- Job: close the end of a tilting mixer housing that faces away from the tubes, and let warm air out.
- Position: it faces straight down at one end of the tilt and stands vertical at the other.
- Datum: pivot axis, x toward the cover, y across.
- It covers the end of a U-shaped body 167 mm wide, back at x -87, outside corners 3 mm.
- It reaches under the cover's lip, whose rim runs (22.2, -83.5), (92, 12.6), (92, 83.5). There is no seal here.
- A power supply inside takes up x -85.5 to -57.5 and y -36 to 42, and loses about 6 W at full load.
- A gear motor, bolted to the steel plate at the body's other end, 132 mm away, loses about 7 W at full load.
- A control board under the cover draws 22 W for itself and the motor, and loses about 2 W of it.
- A cable-tie mount, 19 mm square, is glued inside at (-15, -35).
- Protection IP21: nothing of 12.5 mm may enter. Wiped with ethanol. Used in rooms of 5 to 40 °C.
- Quantity: 3,000 a year.

Since this end never faces upward, plain slots can serve as vents without louvres. The plate stays flat: 1.5 mm DC01 steel, laser-cut, stitch-welded to the body and powder-coated with it.

- Ten slots of 30 × 3 mm give about 880 mm² of opening. At 3 mm wide they are far below the 12.5 mm that IP21 keeps out.
- They are 8 mm apart, which leaves 5 mm of steel between them.
- The group is centred at x -55, by the supply, and ends at x -40, clear of the cable-tie mount.
- The slots lie low in the housing at every tilt, so they let cool air in rather than warm air out. With the plate vertical, warm air leaves higher up, through the unsealed gap under the cover's lip. With the plate facing down there is no higher way out, so the need to let warm air out is missed there. The body's side walls, which stay upright at every tilt, must get louvres near the other end, hooded toward that end and toward the cover against drips.
- As drawn, the heat then goes through the steel: 15 W over about 0.12 m² at 5.5 W/m²K, from the air inside to the room, is about 23 K. In a room at 40 °C the supply sits in air of 63 °C, and many supplies give full load only up to 50 °C. It must be one that still gives 22 W at 63 °C.
- The outline follows the body's outside with 3 mm corners and runs 7 mm past the lip's rim along x, so the cover overlaps the joint.

The model, in build123d:

```python
"""Vent plate."""

from math import radians, tan
from build123d import *

SHEET_T, SHEET_BEND = 1.5, 1.5
BODY_W = 167
BACK_X = -87
VENT_X, VENT_Y, VENT, VENT_PITCH, VENT_COUNT = -55, 0, (30, 3), 8, 10
COVER_W = 173
LIP_H = 26
FRONT_X, TOP_X, SLOPE = 46, 118, 36  # x of the top of the cover's end wall at its near (-y) and far sides, and its slope in degrees
CREASE_Y = -COVER_W / 2 + (TOP_X - FRONT_X) / tan(radians(SLOPE))
LIP_LAP = 7


def lip_line(depth, half=BODY_W / 2):
    """The rim of the cover's end wall from the near side to the far side, moved into the cover by depth."""
    x = TOP_X - LIP_H + depth
    return [(x - (CREASE_Y + half) * tan(radians(SLOPE)), -half), (x, CREASE_Y), (x, half)]


def end_outline():
    """The plate closes the body's end out to its outside faces, and reaches under the cover's lip; the body's side walls run a little further."""
    with BuildSketch() as face:
        Polygon((BACK_X, -BODY_W / 2), *lip_line(LIP_LAP), (BACK_X, BODY_W / 2), align=None)
        fillet(face.vertices().group_by(Axis.X)[0], SHEET_BEND + SHEET_T)
    return face.sketch


def vent_outline():
    with BuildSketch() as face:
        add(end_outline())
        with Locations((VENT_X, VENT_Y)), GridLocations(1, VENT_PITCH, 1, VENT_COUNT):
            SlotOverall(*VENT, mode=Mode.SUBTRACT)
    return face.sketch


with BuildPart() as plate:
    extrude(vent_outline(), SHEET_T)

result = plate.part
```
